Clamping a fuse holder into a 1 to 3 mm panel from behind is this part's job, at 500,000 a year and a tightening torque of 1.7 N m. From the back of the holder's collar, its 1/2-24 thread (12.6 mm across, with a flat 5.55 mm off the axis) runs to 10.5 mm, and a 0.85 mm washer and the panel, with a 12.8 mm hole, take up the first part; at least three turns must engage. Before it reaches the thread it has to pass a tab 6.35 mm wide whose outer face is 6.1 mm off the axis, while the barrel opposite reaches 4.35 mm; between that tab and a 10.7 mm band in front of it there are 6.2 mm in which to shift sideways. It must stay within a 25 mm diameter.

The tab decides the bore. At 11.8 mm, and shifted 1.35 mm, the nut clears the blade's corners by just under 0.2 mm and the barrel by the same. It still overlaps the thread's crest by 0.4 mm in radius.

A length of 5 mm fits the gap where it must shift, and gives four turns of thread on the thickest panel. The torque makes about 1.7 / (0.2 x 0.0126) = 675 N, or some 13 MPa on the thread's flanks. Glass-filled nylon, PA6-GF30, bears that, and no live metal touches it.

It is moulded round a threaded core. The hexagon, 19 mm across flats, has a degree of draft, and the mould parts at the back of the 22 mm flange. A raised land takes the clamp force round the hole. Four pips stand 0.2 mm proud of it and press on the panel against loosening. A cone at the mouth leads it on to the thread.

The part in CadQuery (millimetres):

```python
"""Nut. z = 0 is the flange's face."""

import math
import cadquery as cq

PITCH, THREAD_D, THREAD_DEPTH, THREAD_LAND = 25.4 / 24, 12.6, 0.65, 0.15
THREAD_START = 5 * PITCH
COLLAR_L = 7
WASHER_T = 1
SQUEEZE = 0.15
FLANGE_D, FLANGE_T, NUT_AF, NUT_L = 22, 1.3, 19, 5
NUT_BORE, NUT_MOUTH, THREAD_PLAY = 11.8, 14, 0.12
LAND_D, LAND_H = 16.5, 0.15
PIP_D, PIP_H, PIP_R, PIP_ANGLES = 1.3, 0.35, 9.6, (30, 90, 210, 270)
NUT_Z = COLLAR_L + WASHER_T - SQUEEZE + LAND_H


def thread_groove(tip_r, mouth_r, start, turns):
    """A 60 degree right-hand groove, turn by turn; its middle crosses +x at z = start."""
    half = THREAD_LAND / 2
    wide = half + abs(mouth_r - tip_r) * math.tan(math.radians(30))
    helix = cq.Wire.makeHelix(PITCH, PITCH, tip_r)
    turn = (
        cq.Workplane("XZ")
        .polyline([(tip_r, -half), (mouth_r, -wide), (mouth_r, wide), (tip_r, half)])
        .close()
        .sweep(cq.Workplane(obj=helix), isFrenet=True)
    )
    return [turn.translate((0, 0, start + k * PITCH)) for k in range(turns)]


root, mouth, bore = THREAD_D / 2 + THREAD_PLAY, NUT_MOUTH / 2, NUT_BORE / 2

nut = (
    cq.Workplane("XY", origin=(0, 0, FLANGE_T))
    .transformed(rotate=(0, 0, 30))
    .polygon(6, NUT_AF / math.cos(math.radians(30)))
    .extrude(NUT_L - FLANGE_T, taper=1)
)
nut = nut.edges("not #Z").fillet(2)
nut = nut.faces(">Z").edges().fillet(0.4)
nut = nut.union(cq.Workplane("XY").circle(FLANGE_D / 2).extrude(FLANGE_T))
nut = (
    nut.edges()
    .filter(lambda e: abs(e.Center().z - FLANGE_T) < 1e-3 and e.Length() < NUT_AF)
    .fillet(0.25)
)
nut = nut.union(cq.Workplane("XY", origin=(0, 0, -LAND_H)).circle(LAND_D / 2).extrude(LAND_H))

# pips bite on the panel
pip = cq.Workplane(obj=cq.Solid.makeCone(PIP_D / 4, PIP_D / 2, PIP_H))
for angle in PIP_ANGLES:
    nut = nut.union(pip.translate((PIP_R, 0, -PIP_H)).rotate((0, 0, 0), (0, 0, 1), angle))

nut = nut.cut(
    cq.Workplane("XZ")
    .polyline([(0, -LAND_H), (mouth, -LAND_H), (bore, 0.3), (bore, NUT_L - 0.3), (mouth, NUT_L), (0, NUT_L)])
    .close()
    .revolve(360, (0, 0, 0), (0, 1, 0))
)
for turn in thread_groove(root, root - THREAD_DEPTH, THREAD_START + 1.5 * PITCH - NUT_Z, 7):  # in step with the body's thread
    nut = nut.cut(turn)

result = nut
```
